This conductor joins two coil leads of a servo motor to one phase's outlet; it carries 23 A at rated load and 70 A for short peaks, and 10,000 are needed a year. Taking the motor's axis and the film it lies on as datum, it fits round a 51.9 mm collar and takes 1.8 mm leads at a radius of 31.2 mm, at 120 and 300 degrees from the x axis, while live leads pass at 0, 60, 180 and 240 degrees. At x = 7.5 mm and 5.1 mm above the film, a 5 mm round spacer is clamped down on it from outside, at y = 31.5 mm, by an M3 screw into a nut 5.5 mm square and 2.4 mm thick; the next phase's outlet, 5.6 mm wide, stands at x = 0.

The spacer presses toward the axis, while the ring lies square to it. So I stamp a flat ring with a tag and bend the tag up through 90 degrees, in 1 mm copper with a 1 mm inside radius. The tag's outer face then stands at 31.5 mm, square to the screw, with the nut behind it.

The tag is 5.6 mm wide, which covers the spacer's end and leaves 1.9 mm to the next phase. Its 3.2 mm hole clears the screw.

The ring measures 52.2 by 58.6 mm. It clears the collar by 0.15 mm and the passing leads by 1 mm; only two eyes with 2 mm holes reach out to the leads that it takes. Current can go both ways round. If all 23 A went one way, the 3.2 mm² section would carry 7.2 A/mm², still less than the winding.

The model, in build123d:

```python
"""Phase ring W."""

from build123d import *

stack_at, sheet_t, sheets = 29, 0.5, 110
stack_len = sheet_t * sheets
stack_end = stack_at + stack_len
insulator_h = 6
lead_r = 31.2
lead_hole = 2
eye_d = 4.2
carrier_t = 1
ring_bore, ring_od, ring_t, separator_t = 52.2, 58.6, 1, 0.5
carrier_at = stack_end + insulator_h
ring_at = [carrier_at + carrier_t + k * (ring_t + separator_t) for k in range(4)]  # star, U, V, W
phase_pitch, phase_at = 7.5, 100.6
tag_w, tag_y, tag_r, tag_hole = 5.6, 30.5, 1, 3.2
tag_end = phase_at + tag_w / 2
phase_eyes = {"U": (60, 240), "V": (0, 180), "W": (120, 300)}
phase_tag_x = {"U": -phase_pitch, "V": 0, "W": phase_pitch}
phase_level = {"U": ring_at[1], "V": ring_at[2], "W": ring_at[3]}


def ring_blank(eyes):
    """A copper ring with an eye for each coil lead that it takes."""
    with BuildSketch(mode=Mode.PRIVATE) as blank:
        Circle(ring_od / 2)
        for angle in eyes:
            with PolarLocations(lead_r - 1.5, 1, angle):
                SlotCenterToCenter(3, eye_d)
            with PolarLocations(lead_r, 1, angle):
                Circle(lead_hole / 2, mode=Mode.SUBTRACT)
        Circle(ring_bore / 2, mode=Mode.SUBTRACT)
    return blank.sketch


phase = "W"

top = tag_end - phase_level[phase]
with BuildPart() as ring:
    extrude(ring_blank(phase_eyes[phase]), amount=ring_t)
    with BuildSketch(Plane.YZ.offset(phase_tag_x[phase])) as tag:
        Polygon((ring_bore / 2 + 0.5, 0), (tag_y + ring_t, 0), (tag_y + ring_t, top), (tag_y, top), (tag_y, ring_t), (ring_bore / 2 + 0.5, ring_t), align=None)
        fillet(tag.vertices().sort_by_distance((tag_y, ring_t))[0], tag_r)
        fillet(tag.vertices().sort_by_distance((tag_y + ring_t, 0))[0], tag_r + ring_t)
    extrude(amount=tag_w / 2, both=True)
    with Locations((phase_tag_x[phase], tag_y, phase_at - phase_level[phase])):
        Cylinder(tag_hole / 2, 3 * ring_t, rotation=(90, 0, 0), mode=Mode.SUBTRACT)

result = ring.part
```
